A robot's upper arm is bolted to its shoulder drive from inside, through a large round opening in the arm's outer face. The part covers that opening once the bolts are tight.

- Datum: the shoulder axis, with z = 0 on the machined seat round the opening.
- The opening is 258 mm in diameter. The seat is 308 mm in diameter; on one side the casting rises outside a 312 mm circle. It may be tapped up to 11 mm deep.
- The bolts and the drive stay below z = 0.
- It must keep out paper dust. The drive has its own oil seals.
- It moves with the arm and must not rattle loose.
- Service staff take it off to check the bolts.
- 60 a year are needed.

Nothing presses on this cover, so it is a plain disc of 3 mm aluminium 5052. A dished or moulded cover would need a tool and give nothing more here.

The disc is 304 mm in diameter. That keeps it 4 mm clear of the rising casting and gives a 23 mm overlap on the seat.

Six M6 screws sit on a 284 mm circle, near the middle of the overlap: 13 mm outside the opening's edge and 10 mm inside the rim. They stand 142 mm apart, close enough to hold a thin disc flat. The holes are 6.6 mm, so the disc drops on without being lined up exactly.

Outline and holes are laser-cut. The rim of the outer face is broken 0.4 mm for the hands that lift it off, and the disc is powder coated.

CAD program (build123d, mm):

```python
"""Shoulder cover."""

import math
from build123d import *

CLEARANCE = {3: 3.4, 4: 4.5, 5: 5.5, 6: 6.6, 8: 9, 10: 11, 12: 13.5, 16: 17.5, 24: 25}
EDGE_BREAK = 0.4  # on cut edges that a hand meets
SHOULDER_HUB = (404, 260, 30, 338, 304)
COVER_T, COVER_SCREWS = 3, 6


def polar(r, angle):
    return r * math.cos(math.radians(angle)), r * math.sin(math.radians(angle))


FLIP = Rot(180, 0, 0)


def circle_of(d, count, z=0, start=None, down=False):
    start = 180 / count if start is None else start
    return [Pos(*polar(d / 2, start + k * 360 / count), z) * (FLIP if down else Pos()) for k in range(count)]


def both(span):
    return -span / 2, span / 2


def outline(points, r=0):
    face = Face(Wire.make_polygon([(*p, 0) for p in points]))
    face = face if face.normal_at().Z > 0 else Face(Wire.make_polygon([(*p, 0) for p in reversed(points)]))
    return face.fillet_2d(r, face.vertices()) if r else face


def oblong(x0, x1, y0, y1, r=0):
    return outline([(x0, y0), (x1, y0), (x1, y1), (x0, y1)], r)


def prism(face, z0, z1):
    return Solid.extrude(Pos(0, 0, z0) * face, (0, 0, z1 - z0))


def drilled(table):
    """The cutters of a table of (hole, places)."""
    return [place * hole.tool() for hole, places in table for place in places]


def folded(web, flanges, t):
    """Web, bends and legs of a sheet that is bent with an inner radius of one thickness."""
    solids = [prism(web, 0, t)]
    for f in flanges:
        hinge = Axis((0, 0, 2 * t if f.up else -t), (1 if f.up else -1, 0, 0))
        bend = Solid.revolve(Plane.XZ * oblong(*both(f.width), 0, t), 90, hinge)
        solids += [f.frame * bend, f.frame * prism(f.leg, 0, t).rotate(hinge, 90)]
    return solids


def pierced(face, *holes):
    """The face less round holes, given as (diameter, points)."""
    return face.cut(*[Pos(*p) * Face(Wire.make_circle(d / 2)) for d, points in holes for p in points]).faces()[0]


def flat_of(places):
    return [(p.position.X, p.position.Y) for p in places]


def rims(plate, levels):
    """The outer edges of a flat plate's faces at these heights."""
    return [edge for z in levels for face in plate.faces().filter_by(Axis.Z) if abs(face.center().Z - z) < EDGE_BREAK for edge in face.outer_wire().edges()]


def disc_face(d, bore):
    return pierced(Face(Wire.make_circle(d / 2)), (bore, [(0, 0)]))


def cover_face(cover, bore=0):
    return pierced(disc_face(cover, bore) if bore else Face(Wire.make_circle(cover / 2)), (CLEARANCE[6], flat_of(circle_of(cover - 20, COVER_SCREWS, start=0))))


SHOULDER_COVER = cover_face(SHOULDER_HUB[-1])
face = SHOULDER_COVER
t = COVER_T
holes = ()
flanges = ()
broken = [COVER_T]

with BuildPart() as plate:
    add(folded(face, flanges, t))
    if broken:
        chamfer(rims(plate, broken), EDGE_BREAK)
    if holes:
        add(drilled(holes), mode=Mode.SUBTRACT)

result = plate.part
```
